A 25 mm glass filter sits flush in the lower end of a small LED housing, pushed outward by a squeezed O-ring. It needs a cover that keeps it in and lets the light out.

The housing's end is 30 mm square with 1.5 mm corner radii. It has four M4 threads on a 22.5 mm square about the filter's centre. The screws are M4 × 8 with heads 7 mm across, and they may enter the housing by up to 7 mm. The light needs an opening of at least 21 mm. Neighbouring lamps swing close by, so nothing should stick out beyond the housing's sides. The filter is changed now and then with a hex key. Fifteen pieces a year.

This is a flat frame, laser-cut in one step from 5052-H32 sheet 1.52 mm thick. The O-ring's push is small and four screws spread it, so thin sheet is enough. An M4 × 8 screw then enters the housing by 6.5 mm, within the 7 mm allowed.

The outline repeats the housing's 30 mm square and 1.5 mm corners, so nothing catches when lamps swing past each other.

The opening is 22 mm. That clears the light's 21 mm and still covers 1.5 mm of the filter's edge all round. Four 4.5 mm holes on the 22.5 mm square leave 2.7 mm of metal toward the opening and 1.5 mm toward the edge. The screw heads end 12.4 mm from the centre, outside the opening's 11 mm radius.

The model, in FreeCAD:

```python
"""Filter retainer."""

import FreeCAD as App
import Part
from FreeCAD import Vector

CLEAR_M4 = 4.5
THIN_T = 1.52
LED_BODY_W = 30
LED_BODY_R = 1.5
LED_BOLT_PITCH = 22.5
RETAINER_BORE = 22


def corners(width, length):
    return [(x * width / 2, y * length / 2) for x, y in ((1, 1), (-1, 1), (-1, -1), (1, -1))]


LED_SPOTS = corners(LED_BOLT_PITCH, LED_BOLT_PITCH)


def led_body(height):
    body = Part.makeBox(LED_BODY_W, LED_BODY_W, height, Vector(-LED_BODY_W / 2, -LED_BODY_W / 2, 0))
    upright = [e for e in body.Edges if e.BoundBox.ZLength > height / 2]
    return body.makeFillet(LED_BODY_R, upright)


holes = [Part.makeCylinder(RETAINER_BORE / 2, THIN_T + 2, Vector(0, 0, -1))]
for x, y in LED_SPOTS:
    holes.append(Part.makeCylinder(CLEAR_M4 / 2, THIN_T + 2, Vector(x, y, -1)))

retainer = led_body(THIN_T).cut(holes)

result = retainer
Part.show(result)
```
